The load cell beam of a pocket scale needs a stiff footing inside a thin plastic case. Origin on the case's seat; x across, y rearward, z up; mm.
- Case: two pegs, 2.4 thick, at (±20.5,9.6); M2×3 screws from below at (±13,−10.4) and (±24,6.6). Room x ±29.5, y −15 to 14.
- Beam: 11.5 wide, x −25.5 to 21.5, centred on y −4.3, underside z 2.5. It is held at its left end by two M2.5 screws from below at (−22,−7.3) and (−22,−1.3). The rest must hang free.
- Under the beam's other end, at (18,−4.3), an M2×3 set screw serves as overload stop and is adjusted from below.
- Load: 10 N in use and 40 N in misuse, on a platform centred over x 0.
- Assembled by hand, without measuring; 200,000 a year.

The beam's end pulls and twists its footing, since the load stands some 22 mm to the side. Steel, 1.5 mm thick, spreads that over the case's four screws.

At 200,000 a year a progressive die pays. It works galvanised strip, so the plate needs no later coating. It raises a pad of 7 x 12 mm by 1 mm on 45° walls, which brings the top to z 2.5. The beam's end stands on it, and the rest hangs 1 mm clear without spacers. The hollow under the pad takes the beam screws' heads.

The five M2 holes are tapped in the plate itself, so there are no nuts to hold.

A round 2.5 mm hole on the left sets the position on its peg. The right one is a slot, 0.6 mm longer, so the plate still drops on if the pegs' spacing varies. The outline is 56.5 x 27 mm.

CAD program (CadQuery, mm):

```python
"""Base plate."""

import cadquery as cq

BEAM_X = -2
BEAM_Y = 23.6
PAD_W, PAD_L, PAD_R, PAD_H = 7, 12, 2, 1  # the pad under the beam's fixed end keeps the rest of the beam clear
THREAD_CLEAR = 2.7
HOLES_X = 40
HOLES_Y = 6
FIXED_X, FREE_X = BEAM_X - HOLES_X / 2, BEAM_X + HOLES_X / 2
PLATE_W, PLATE_L, PLATE_T, PLATE_Y, SHEET_R = 56.5, 27, 1.5, 27.9, 2
PLATE_SCREWS = [(s * x, y) for s in (-1, 1) for x, y in ((13, 17.5), (24, 34.5))]
PLATE_THREAD = 2
PILOT_D = 2.5
PILOT_SLOT = 0.6
PILOTS = [(s * 20.5, 37.5) for s in (-1, 1)]

pad, stop = (FIXED_X, BEAM_Y - PLATE_Y), (FREE_X, BEAM_Y - PLATE_Y)
left, right = [(x, y - PLATE_Y) for x, y in PILOTS]

pad_outline = (
    cq.Sketch()
    .rect(PAD_W + 2 * PAD_H, PAD_L + 2 * PAD_H)
    .vertices()
    .fillet(PAD_R + PAD_H)
)
emboss = cq.Workplane("XY", origin=(*pad, 0)).placeSketch(pad_outline).extrude(PAD_H, taper=45)

plate = (
    cq.Workplane("XY")
    .rect(PLATE_W, PLATE_L)
    .extrude(PLATE_T)
    .edges("|Z")
    .fillet(SHEET_R)
    .union(emboss.translate((0, 0, PLATE_T)))
    .cut(emboss)
)
plate = (
    plate.faces(">Z")
    .workplane(origin=(0, 0, 0))
    .pushPoints([left])
    .hole(PILOT_D)
    .pushPoints([right])
    .slot2D(PILOT_SLOT + PILOT_D, PILOT_D)
    .cutThruAll()
    .pushPoints([stop, *[(x, y - PLATE_Y) for x, y in PLATE_SCREWS]])
    .hole(PLATE_THREAD)
    .pushPoints([(pad[0], pad[1] + s * HOLES_Y / 2) for s in (-1, 1)])
    .hole(THREAD_CLEAR)
)

result = plate
```
